Two plates hold the chain pulleys of a derailleur, and this is the one next to the wheel. In mm from the upper pulley's axis, the lower pulley's axis is at (83, 0), and 7 mm posts of the other plate meet this one at (40.2, -19.1) and (91.6, 50.3). Countersunk bolts come in from the wheel's side: M4 at the pulleys, M3 at the posts. The pulleys are 54 and 77 mm across their teeth, and the chain must not jump off them sideways. Against the plate lie 20 mm dust covers, each with a 1.5 mm hole 6.3 mm from its axis, at any angle; oil must reach that hole without dismantling. A knock of 65 N on the lower pulley is shared by both plates. 20,000 a year, outdoors.

A wide, thin plate with many thicknesses suits injection moulding, and PA6-GF30 keeps it light and free of rust. All its features open along one axis, so the mould needs no slides.

- **Strut and loop:** a 2 mm strut joins the pulleys. A 2.6 mm loop runs beside the rear of the lower pulley's rim and keeps the chain on; its middle is open to save weight.
- **Upper guard:** a 2.8 mm plate with a raised rib runs from the upper pulley's hub to its rim.
- **Bolt seats:** the hubs are 3.3 mm thick. An M4 head is 2.2 mm high, so about 1.1 mm of plastic remains under it.
- **Oil:** a 2.2 mm hole at each pulley opens into a ring groove 0.5 mm deep, 9.4 to 14.8 mm across. The groove passes over the dust cover's hole whichever way the cover is turned.

The part in CadQuery (millimetres):

```python
"""Inner plate."""

from math import dist, radians, sqrt, tan
import cadquery as cq

CENTRES = 83
GAP = 8
HUBS, POSTS, OIL_HOLES = [(0, 0), (CENTRES, 0)], [(40.2, -19.1), (91.6, 50.3)], [(0, -6), (CENTRES - 6, -1)]
FACE, STRUT_T, LOOP_T, HUB_T, FENCE_T = GAP / 2, 2, 2.6, 3.3, 2.8
STRUT = [(1, -28.6), (40, -26, 240), (84, -12.5), (80, 10), (33, -1.6, 130), (1, 0)]
LOOP = [(76, 1), (80, -10), (97.5, -42.5, 5), (128.3, -28, 40), (128.3, 16.5, 40), (88.6, 62, 5.3)]
LOOP_WINDOW = [(86.3, 0), (99.3, -32, 2), (119, -20, 28), (119, 14.5, 32), (91.6, 44.2, 2.5)]
FENCE = [(-14.8, 13.3, 12.3), (-9.4, -18.5, 20), (-2.5, -29, 7), (6.5, -27.3, 7), (12.7, -12, 30), (12.7, 13.3, 12.5)]
FENCE_RIB = [(11.9, 3, 0.5), (8.4, -11, 40), (0.5, -26.5, 0.9), (5.3, -26.3, 4), (12.2, -11.5, 30)]
HUB_D = 24.6
HUB_BLEND = 3.5
BOLT_SEATS = [*[(at, 4, FACE + HUB_T) for at in HUBS], (POSTS[0], 3, FACE + STRUT_T + 0.1), (POSTS[1], 3, FACE + LOOP_T)]
OIL_GROOVE = (9.4, 14.8)
OIL_DEPTH = 0.5


def left(v):
    return cq.Vector(-v.y, v.x)


def rounds(corners, inset=0):
    """Centre and radius of each corner's arc, positive for a left turn, with the outline moved in by the inset."""
    points = [cq.Vector(*c[:2]) for c in corners]
    arcs = []
    for i, corner in enumerate(corners):
        before = (points[i] - points[i - 1]).normalized()
        after = (points[(i + 1) % len(points)] - points[i]).normalized()
        inward = (left(before) + left(after)) * (1 / (1 + before.dot(after)))
        radius = corner[2] if len(corner) > 2 else 0
        if radius:
            radius = (radius if left(before).dot(after) > 0 else -radius) - inset
        arcs.append((points[i] + inward * (inset + radius), radius))
    return arcs


def outline(arcs, plane="XY", level=0):
    """Closed outline of arcs joined by their tangent lines."""
    normals = []
    for i, (centre, radius) in enumerate(arcs):
        next_centre, next_radius = arcs[(i + 1) % len(arcs)]
        span = next_centre - centre
        along = span.normalized()
        k = (radius - next_radius) / span.Length
        normals.append(along * k - left(along) * sqrt(max(0, round(1 - k * k, 12))))

    here = arcs[-1][0] + normals[-1] * arcs[-1][1]
    path = cq.Workplane(plane, origin=(0, 0, level)).moveTo(here.x, here.y)
    for i, (centre, radius) in enumerate(arcs):
        start = centre + normals[i - 1] * radius
        if (start - here).Length > 1e-5:
            path = path.lineTo(start.x, start.y)
            here = start
        if radius:
            middle = centre + (normals[i - 1] + normals[i]).normalized() * radius
            here = centre + normals[i] * radius
            path = path.threePointArc((middle.x, middle.y), (here.x, here.y))
    return path.close()


def pad(near, far, start, end):
    """Drafted solid from an outline at one level to its inset outline at another."""
    wires = [outline(near, level=start).val(), outline(far, level=end).val()]
    return cq.Workplane(obj=cq.Solid.makeLoft(wires, True))


def spin(profile, at=(0, 0)):
    """Revolves an outline of (radius, height) about the z axis of a place."""
    return outline(rounds(profile), "XZ").revolve(360, (0, 0, 0), (0, 1, 0)).translate((*at, 0))


def soft_pad(shape, start, end, radius, taper=2):
    """A drafted pad whose far edge is rounded."""
    inset = (end - start) * tan(radians(taper))
    return pad(rounds(shape), rounds(shape, inset), start, end).faces(">Z").edges().fillet(radius)


def hub_blend(start, end, radius):
    """Centre of the arc that blends a line of the loop into the hub."""
    hub = cq.Vector(*HUBS[1])
    a, b = cq.Vector(*start[:2]), cq.Vector(*end[:2])
    along = (b - a).normalized()
    across = (a - hub).dot(left(along)) + radius
    reach = sqrt((HUB_D / 2 + abs(radius)) ** 2 - across**2)
    if dist(start[:2], HUBS[1]) > dist(end[:2], HUBS[1]):
        reach = -reach
    return hub + left(along) * across + along * reach


def loop_arcs(corners, side, inset=0):
    """Arcs of the loop (side 1) or of its window (side -1), which run into the hub."""
    arcs = [arc for corner, arc in zip(corners, rounds(corners, inset)) if len(corner) > 2]
    first = len(corners) - len(arcs)
    blend = -side * HUB_BLEND
    return [
        *arcs,
        (hub_blend(corners[-1], corners[0], blend), blend - inset),
        (cq.Vector(*HUBS[1]), side * HUB_D / 2 - inset),
        (hub_blend(corners[first - 1], corners[first], blend), blend - inset),
    ]


def cage_frame(strut):
    """Strut, hub and guard loop, which both plates share."""
    inset = LOOP_T * tan(radians(2))
    loop = pad(loop_arcs(LOOP, 1), loop_arcs(LOOP, 1, inset), FACE, FACE + LOOP_T)
    window = pad(loop_arcs(LOOP_WINDOW, -1), loop_arcs(LOOP_WINDOW, -1, -inset), FACE, FACE + LOOP_T)
    return (
        loop.cut(window)
        .faces(">Z").edges().fillet(1.9)
        .union(soft_pad(STRUT, FACE, FACE + strut, 1.2))
        .union(spin([(0, FACE), (HUB_D / 2 - 1.8, FACE + LOOP_T - 0.2), (6.5, FACE + HUB_T, 8), (0, FACE + HUB_T)], HUBS[1]))
    )


def oil_grooves():
    """They lead the oil to a dust cover's hole, whichever way that points."""
    return (
        cq.Workplane("XY", origin=(0, 0, FACE))
        .pushPoints(HUBS).circle(OIL_GROOVE[1] / 2)
        .pushPoints(HUBS).circle(OIL_GROOVE[0] / 2)
        .extrude(OIL_DEPTH)
    )


plate = (
    cage_frame(STRUT_T)
    .union(soft_pad(FENCE, FACE, FACE + FENCE_T, 1.2, 8))
    .union(soft_pad(FENCE_RIB, FACE + 1, FACE + FENCE_T + 1.2, 0.3, 3))
    .union(spin([(0, FACE), (9, FACE), (9, FACE + FENCE_T - 0.2), (6.5, FACE + HUB_T, 5), (0, FACE + HUB_T)], HUBS[0]))
)
for at, d, top in BOLT_SEATS:
    plate = plate.cut(
        spin([(0, 0), (d / 2 + 0.1, 0), (d / 2 + 0.1, top - d / 2 - 0.1), (d + 0.1, top - 0.1), (d + 0.1, top + 1), (0, top + 1)], at)
    )
plate = plate.cut(cq.Workplane("XY").pushPoints(OIL_HOLES).circle(2.2 / 2).extrude(2 * GAP))
plate = plate.cut(oil_grooves())

result = plate
```
